In a robot's waist, this gear takes the motor's turn and passes it to the hollow input sleeve of a reducer above. A tube for leads runs through its middle. Heights are from the underside of its bearing.

- Bearing: 70 × 90 × 10, from 0 to 10, in a Ø104 boss that ends at 10.
- Reducer's input sleeve: face at 23, with a Ø66 spigot 3 mm long below it; eight M5 threads on Ø88.
- Motor pinion: 26 teeth, module 1.5, 20°, centre 84 mm away, teeth from 10 to 25.
- Tube: Ø56.1. It turns slowly with the arm and mustn't be touched.
- Chamber: at least Ø170 inside, filled with grease.
- Peak torque 63 N·m, up to 1,410 rpm, both directions.
- 1,500 a year.

With 84 mm between centres and 26 teeth on the pinion, this gear has 2 × 84 ÷ 1.5 − 26 = 86 teeth and is Ø132 over the tips. Its teeth are 12 mm wide, from 11 to 23, inside the pinion's 15.

It is bolted to the reducer's sleeve and carried by the bearing below, so it needs no shaft of its own. A Ø66 recess, 3.5 deep, centres it on the sleeve's spigot. The M5 heads are sunk 5.5 mm into the underside, because the bearing's boss is only 1 mm away.

Thick tube saves drilling out the middle. The Ø59 bore leaves 1.45 mm round the tube for leads. Hobbed 16MnCr5 is case-hardened for the flanks, then ground on the bearing seat and the recess, since those two decide how true the teeth run. The bearing seat is 0.02 mm over size for a light press.

CAD program (FreeCAD, mm):

```python
"""J1 centre gear. Heights here are from the underside of the robot's base, so the underside of the bearing is at z = 203."""

import math
import FreeCAD as App
import Part
from FreeCAD import Vector

O = Vector(0, 0, 0)
Z = Vector(0, 0, 1)
DECK_TOP = 203
RING_PRESS = 0.02
CLEAR = {2.5: 2.9, 3: 3.4, 4: 4.5, 5: 5.5, 6: 6.6, 8: 9, 10: 11}
J1_SPUR = (1.5, 86)  # module, teeth of the wheel
BACKLASH = 0.04
CENTRE_GEAR_Z = (214, 226)
CENTRE_BEARING = (70, 90, 10)


def polar(r, degrees, z=0):
    return Vector(r * math.cos(math.radians(degrees)), r * math.sin(math.radians(degrees)), z)


def circle_of(count, d, z=0):
    return [polar(d / 2, 360 * k / count, z) for k in range(count)]


def turned(profile):
    """A profile of (radius, z) corners, revolved about the z axis."""
    points = [Vector(r, 0, z) for r, z in profile]
    return Part.Face(Part.makePolygon(points + points[:1])).revolve(O, Z, 360)


def half_tooth(module, teeth, r, play=BACKLASH):
    """Half the angle that a 20 degree involute tooth takes up at radius r."""
    pitch = module * teeth / 2
    involute = lambda a: math.tan(a) - a
    return math.degrees((math.pi * module / 2 - play) / (2 * pitch) + involute(math.radians(20)) - involute(math.acos(pitch * math.cos(math.radians(20)) / r)))


def tip_r(module, teeth):
    return module * (teeth + 2) / 2


def spur_gaps(module, teeth, z0, z1):
    """What the hob takes away; a tooth stands on +x."""
    root, top = module * (teeth - 2.5) / 2, tip_r(module, teeth) + module / 4
    flank = [polar(r, half_tooth(module, teeth, r) - 180 / teeth, z0) for r in (root, (2 * root + top) / 3, top)]
    mirrored = [Vector(p.x, -p.y, p.z) for p in flank]
    edges = [
        Part.Arc(*flank).toShape(),
        Part.makeLine(flank[2], mirrored[2]),
        Part.Arc(*mirrored[::-1]).toShape(),
        Part.makeLine(mirrored[0], flank[0]),
    ]
    gap = Part.Face(Part.Wire(edges)).extrude(Z * (z1 - z0))
    return [gap.rotated(O, Z, 360 * (k + 0.5) / teeth) for k in range(teeth)]


CENTRE_GEAR_SCREWS = circle_of(8, 88, CENTRE_GEAR_Z[0])
J1_INPUT_PILOT = 66
CENTRE_GEAR_SEAT = CENTRE_BEARING[0] + RING_PRESS
CENTRE_GEAR_PROFILE = [
    (29.5, DECK_TOP),
    (34.6, DECK_TOP),
    (CENTRE_GEAR_SEAT / 2, DECK_TOP + 0.4),
    (CENTRE_GEAR_SEAT / 2, DECK_TOP + 10),
    (38, DECK_TOP + 10),
    (38, CENTRE_GEAR_Z[0]),
    (tip_r(*J1_SPUR), CENTRE_GEAR_Z[0]),
    (tip_r(*J1_SPUR), CENTRE_GEAR_Z[1]),
    (J1_INPUT_PILOT / 2 + 0.4, CENTRE_GEAR_Z[1]),
    (J1_INPUT_PILOT / 2, CENTRE_GEAR_Z[1] - 0.4),
    (J1_INPUT_PILOT / 2, CENTRE_GEAR_Z[1] - 3.5),
    (29.5, CENTRE_GEAR_Z[1] - 3.5),
]

# the seam of the blank lies in a tooth gap, so every tip stays one face
blank = turned(CENTRE_GEAR_PROFILE).rotated(O, Z, 180 / J1_SPUR[1])

screws = [Part.makeCylinder(CLEAR[5] / 2, 12, p) for p in CENTRE_GEAR_SCREWS]
screw_seats = [Part.makeCylinder(10 / 2, 5.5, p) for p in CENTRE_GEAR_SCREWS]

result = blank.cut(screws).cut(screw_seats).cut(spur_gaps(*J1_SPUR, *CENTRE_GEAR_Z))
Part.show(result)
```
